- A small robot truck has a flat deck above its motors. Two of these parts, 91 mm apart, carry it from the chassis sides.
- Datum: the line through the two chassis screws, one M4 in each side.
- Chassis sides: inner faces 116 mm apart.
- Deck: its underside is 33 mm above the datum; three M4 screws, at the middle and 40 mm to either side.
- Room: 14 mm ahead of the datum and behind it; 11 mm below it, where another fixing begins.
- Wires cross under the deck, so the space between the sides must stay open.
- Load: the truck may be lifted by the deck, 17 N, at worst all at the middle of one support.
- 1,000 a year, used indoors.

Wires must pass beneath, so the part is a bridge: an 18 mm wide strip of 2 mm 5052-H32, laser cut and folded to a U, then anodised. Its back meets the deck, and its legs lie flat against the chassis sides.

The legs reach 33 mm down to their screws and 9 mm beyond, which stays inside the 11 mm of room. Their ends are full radii, so the edge is equally far from the hole all round.

The middle of the back is the weakest place, because a 4.5 mm screw hole leaves 13.5 mm of width. There, 17 N × 116 / 4 = 493 N mm on a modulus of 9 mm³ gives 55 MPa, about a third of yield.

One screw a leg would let a single support swing. The deck, screwed to both supports, holds them upright.

CAD program (FreeCAD, mm):

```python
"""Deck support, drawn upside down: z = 0 is the face that meets the deck, and the datum through the chassis screws is the line y = 0, z = 33."""

import FreeCAD as App
import Part
from FreeCAD import Vector

T = 2
BEND_R = 2
HOLE = 4.5  # M4 clearance
BEND_OUT = BEND_R + T
WIDTH = 120
INSIDE = WIDTH - 2 * T
TYRE_D = 79
AXLE_Z = TYRE_D / 2
SIDE_H = 42
SIDE_TOP = AXLE_Z + SIDE_H / 2
EAR = 11  # from the top edge of the chassis sides down to the screws
ROW_Z = SIDE_TOP - EAR
DECK_Z = SIDE_TOP + 22
DECK_PITCH = 40
SUPPORT_W = 18


def bent_block(span, width, height, bottom, radius):
    """A block centred on x and y, with its two bottom edges along y rounded."""
    block = Part.makeBox(span, width, height, Vector(-span / 2, -width / 2, bottom))
    bends = [
        e for e in block.Edges
        if abs(e.CenterOfMass.z - bottom) < 1e-6 and abs(e.CenterOfMass.x) > 1e-6
        and abs(e.CenterOfMass.y) < 1e-6
    ]
    return block.makeFillet(radius, bends)


def channel(span, width, ear, tip):
    """The back lies on z = 0 and the ears stand up."""
    height = ear + tip
    strip = bent_block(span, width, height, 0, BEND_OUT)
    strip = strip.cut(bent_block(span - 2 * T, width, height, T, BEND_R))

    # round-ended outline of the ears, seen along x
    x = -span / 2
    y = width / 2
    shoulder = height - y
    sides = Part.makePolygon([
        Vector(x, -y, shoulder),
        Vector(x, -y, 0),
        Vector(x, y, 0),
        Vector(x, y, shoulder),
    ])
    end = Part.Arc(Vector(x, y, shoulder), Vector(x, 0, height), Vector(x, -y, shoulder)).toShape()
    outline = Part.Face(Part.Wire(sides.Edges + [end]))
    strip = strip.common(outline.extrude(Vector(span, 0, 0)))

    screws = Part.makeCylinder(HOLE / 2, span + 2, Vector(x - 1, 0, ear), Vector(1, 0, 0))
    return strip.cut(screws)


support = channel(INSIDE, SUPPORT_W, DECK_Z - ROW_Z, SUPPORT_W / 2)
for x in (-DECK_PITCH, 0, DECK_PITCH):
    support = support.cut(Part.makeCylinder(HOLE / 2, T + 2, Vector(x, 0, -1)))

result = support.removeSplitter()
Part.show(result)
```
